When a slider is lifted off its granite track, its air bearings must come up with it. Each bearing hangs on a stud with a 10 mm ball and a 7 mm neck; above the neck the stud is 10 mm thick again. The ball rests in a socket in the bearing's top face, which is 50 mm across, with its centre 3.4 mm below that face. This part keeps the ball in the socket, yet must not touch it in use, when the bearing tilts by a fraction of a degree. Two M3 threads lie in the top face, 9 mm either side of the centre. If the vacuum is still on during lifting, the pull reaches about 40 N. Thirty a year are needed, for a clean laboratory.

The stud is thick at both ends of its neck, so a closed ring cannot be threaded over it. The retainer is a disc with an open slot that slides in from the side. It is laser-cut from 1.5 mm stainless sheet and tumbled to take off the burr.

The slot is 8 mm wide. A 10 mm ball is 8 mm wide at 3 mm above its centre, and the disc's underside lies at 3.4 mm, so there is 0.4 mm of play before the two touch. The neck has 0.5 mm at each side, enough for several degrees of tilt.

The disc is 28 mm across, which leaves metal all round the two 3.4 mm screw holes. The screws lie at either side of the slot, close to where the ball pulls.

The model, in build123d:

```python
"""Ball retainer."""

from build123d import *

DOWN = (Align.CENTER, Align.CENTER, Align.MAX)
CLEAR = {2.5: 2.9, 3: 3.4, 4: 4.5, 5: 5.5, 6: 6.6, 12: 14}
RETAINER_D, RETAINER_T, RETAINER_SLOT, RETAINER_SCREWS = 28, 1.5, 8, [(-9, 0), (9, 0)]


def spots(places, points):
    return [place * Pos(*p) for place in places for p in points]


def mouths(plane, points):
    plane = plane if isinstance(plane, Plane) else Plane.XY.offset(plane)
    return Locations(*spots([plane.location], points))


def drilled(plane, points, d, depth):
    with mouths(plane, points):
        Cylinder(d / 2, depth, align=DOWN, mode=Mode.SUBTRACT)


with BuildPart() as p:
    with BuildSketch():
        Circle(RETAINER_D / 2)
        SlotCenterPoint((0, RETAINER_D / 2), (0, 0), RETAINER_SLOT, mode=Mode.SUBTRACT)
    extrude(amount=RETAINER_T)
    drilled(RETAINER_T, RETAINER_SCREWS, CLEAR[3], RETAINER_T)

result = p.part
```
